The fork carriage of a two-stage lift needs one sensor cable, which has to follow it up and down. The cable passes over this pulley at the top of the moving mast.

1. Cable: 5 mm in diameter. Its two runs hang 72 mm apart, centre to centre.
2. Axle: a fixed steel shoulder, 10 mm in diameter and 12 mm long between its end faces.
3. A fixed guard surrounds the pulley's top with a bore of 88 mm. The cable must not be able to slip out between guard and pulley, even when slack.
4. Cable pull: 15 to 30 N. Travel: 800 mm each way at about 50 mm/s, some 8 times an hour.
5. Nobody greases it after assembly.

One per truck, 200 a year.

With 30 N of pull and a few slow turns per lift, a ball bearing would be wasted. Acetal runs dry on a steel shoulder, so the pulley is its own bearing, bored 10.1 for the 10 axle.

The groove's floor is 66.6 in diameter. A 5 mm cable on it has its centre at a radius of 35.8, which matches runs 72 apart and bends the cable at seven times its diameter.

The flanges are 84 across, so they stand 3.7 above the cable and leave 2 to the guard. A 5 mm cable cannot pass that gap. The groove is 6.5 wide, enough for the cable to lie freely but not to wedge.

Two flanges of 2.5 bring the width to 11.5, leaving 0.5 of end play on the shoulder. All of it is turned from rod.

The model, in CadQuery:

```python
"""Cable pulley."""

import cadquery as cq

EDGE = 0.5

PULLEY_R = 36
PULLEY_W = 11.5
PULLEY_FLANGE = (84, 2.5)


def make_cable_pulley():
    diameter, thickness = PULLEY_FLANGE
    flange = cq.Workplane("XY").circle(diameter / 2).extrude(thickness).edges("%CIRCLE").chamfer(EDGE)
    pulley = (
        cq.Workplane("XY")
        .workplane(offset=thickness)
        .circle((2 * PULLEY_R - 5.4) / 2)
        .extrude(PULLEY_W - 2 * thickness)
        .union(flange)
        .union(flange.translate((0, 0, PULLEY_W - thickness)))
    )
    return (
        pulley.faces(">Z")
        .workplane(origin=(0, 0, PULLEY_W))
        .hole(10.1)
        .edges(cq.selectors.RadiusNthSelector(0))
        .chamfer(EDGE)
    )


result = make_cable_pulley()
```
